- Keeps a pair of angular-contact bearings in their seat, at the top of a lift's vertical screw.
- The seat is 32 mm in diameter, and the outer rings end flush with the face round it. The inner rings are 20.4 mm across and turn.
- A lock nut, 22 mm across flats, is put on the shaft after the cover. Its round nose, 20 mm across, is 3 mm high.
- The housing has four M3 threads, 8 mm deep, on a 33 mm square. It is 58 mm wide, and posts leave 84 mm free the other way.
- If the lift comes down on something, the screw pushes up with 1,200 N.
- Twenty a year.

The cover may touch only the outer ring, and the lock nut's nose must reach through it. The hexagon starts level with the cover's top and measures 25.4 mm over its corners, so a 27 mm hole keeps it from rubbing. That leaves a 2.5 mm wide contact on the ring.

Steel, 3 mm thick, carries the upward push. It bends most across its middle, parallel to a side, where the hole leaves 2 x 9.5 = 19 mm of metal. On each side of that line two screws hold 600 N at 16.5 mm, and half the ring pushes with 600 N at 9.4 mm on average. This gives 600 N x 7.1 mm = 4,260 N mm, and 4,260 N mm / 28.5 mm³ = 150 MPa, nearly two thirds of the yield of S235, so it holds.

A 46 mm square leaves metal round the 3.4 mm holes and stays inside the housing's width. Laser cutting makes the whole part, and zinc keeps it from rusting.

The part in CadQuery (millimetres):

```python
"""Lift bearing cover."""

import cadquery as cq

CLEARANCE = {3: 3.4}
LIFT_COVER = dict(side=46, thick=3, hole=27, bolts=33, corner=4)

c = LIFT_COVER

cover = (
    cq.Workplane("XY")
    .box(c["side"], c["side"], c["thick"], centered=(True, True, False))
    .edges("|Z")
    .fillet(c["corner"])
    .faces(">Z")
    .workplane(origin=(0, 0, c["thick"]))
    .hole(c["hole"])
    .rarray(c["bolts"], c["bolts"], 2, 2)
    .hole(CLEARANCE[3])
)

result = cover
```
